Dishes ride on this piece between a robot's two arms; 200 a year. It holds 10 kg, offers at least 350 x 190 mm of flat area, and lifts off without tools for washing by hand.

Datum: midway between the arms and between two fixed crossbars, at their axes' height; y toward the robot's body, in mm. The bars are 16 in diameter, at y ±65. Rubber hoses of 22 diameter sit on them from x 45 to 185 on both sides. The arms' inner faces are at x ±228, the body's front at y 131; ahead and above, the space is free.

A guest may lean on the front rim with 160 N, and the piece must not tip off. Plates must not slide over the edge when the robot brakes.

Black ABS, 3 mm thick, is vacuum-formed over a raised tool. Sides with 3° of draft release from it. At 450 x 260 it fits between arms and body with 3 to 4 mm to spare.

The dishes stand in a well 13 mm deep behind a 14 mm rim, which stops plates from sliding off. The well's underside rests on the four rubber hoses, so the load goes into the bars over a length and not at points.

The 53 mm skirt hides the bars and holds the piece down. Its sides have 20 mm slots shaped like hooks. If 160 N presses on the front rim, the tray pivots on the front bar, and the rear hooks catch under the other with 160 × 68 / 130 = 84 N. Raised 3 mm and pulled 20 mm forward, the bars line up with the slots' open legs and the tray lifts away.

CAD program (CadQuery, mm):

```python
"""Tray. It rests on the buffers, hooked under the carrier bars so that a hand on its rim can't tip it; raised a little and pulled forward, it lifts off for washing.

The origin is the middle of the skirt's lower edge, 3 ahead of the brief's datum and 26 below it. HAND_Z, TRAY_Y, TRAY_Z and BAR_Y count from the whole robot's origin, on the floor.
"""

import math
from itertools import pairwise
import cadquery as cq

WALL = 3
HAND_Z = 823
TRAY_W, TRAY_L, TRAY_Y, TRAY_Z, TRAY_H = 450, 260, -283, 797, 53
TRAY_RIM = 14
TRAY_WELL = 13
TRAY_CORNER = 16
TRAY_DRAFT = 3
TRAY_SLOT, TRAY_PLAY, TRAY_LIFT, TRAY_PULL = 20, 1, 3, 20  # hooked slots in its skirt, behind the forearms
BAR_D = 16
BAR_Y = (-345, -215)


def drafted(low, high):
    """A block lofted between two rounded outlines, each given as its inset, corner radius and height."""
    outlines = [
        cq.Sketch()
        .rect(TRAY_W - 2 * inset, TRAY_L - 2 * inset)
        .vertices()
        .fillet(corner)
        .moved(cq.Location(cq.Vector(0, 0, z)))
        for inset, corner, z in (low, high)
    ]
    return cq.Workplane("XY").placeSketch(*outlines).loft(ruled=True)


def tray_body(depth=0, below=0):
    """The tray as a block with its well, sunk by depth and carried on below its skirt."""
    lean = math.tan(math.radians(TRAY_DRAFT))
    top = TRAY_H - depth
    shrink, rim = depth - below * lean, TRAY_H * lean + TRAY_RIM - depth
    narrow = depth + top * lean
    well_lean = TRAY_WELL * math.tan(math.radians(2 * TRAY_DRAFT))
    block = drafted((shrink, TRAY_CORNER - shrink, -below), (narrow, TRAY_CORNER - narrow, top))
    well = drafted(
        (rim + well_lean, TRAY_CORNER + depth - well_lean, top - TRAY_WELL),
        (rim, TRAY_CORNER + depth, top),
    )
    block = block.cut(well)
    block = block.faces(">Z").edges().fillet(5.5 - depth)
    return block.faces("|Z").faces(">Z[1]").edges().fillet(3 + depth)


def tray_slots():
    """The middle lines of the slots in the skirt's side, from the bar's seat over a hump and out."""
    top = HAND_Z - TRAY_Z + BAR_D / 2 + TRAY_PLAY - TRAY_SLOT / 2
    return [[(y, top), (y, top - TRAY_LIFT), (y + TRAY_PULL, top - TRAY_LIFT), (y + TRAY_PULL, -TRAY_SLOT / 2)] for y in (y - TRAY_Y for y in BAR_Y)]


slots = cq.Sketch()
for (y0, z0), (y1, z1) in (run for slot in tray_slots() for run in pairwise(slot)):
    slots = (
        slots.push([((y0 + y1) / 2, (z0 + z1) / 2)])
        .slot(math.hypot(y1 - y0, z1 - z0), TRAY_SLOT, math.degrees(math.atan2(z1 - z0, y1 - y0)))
        .reset()
    )
slots = slots.clean()

tray = (
    tray_body()
    .cut(tray_body(WALL, 1))
    .cut(cq.Workplane("YZ").placeSketch(slots).extrude(TRAY_W, both=True))
)

result = tray
```
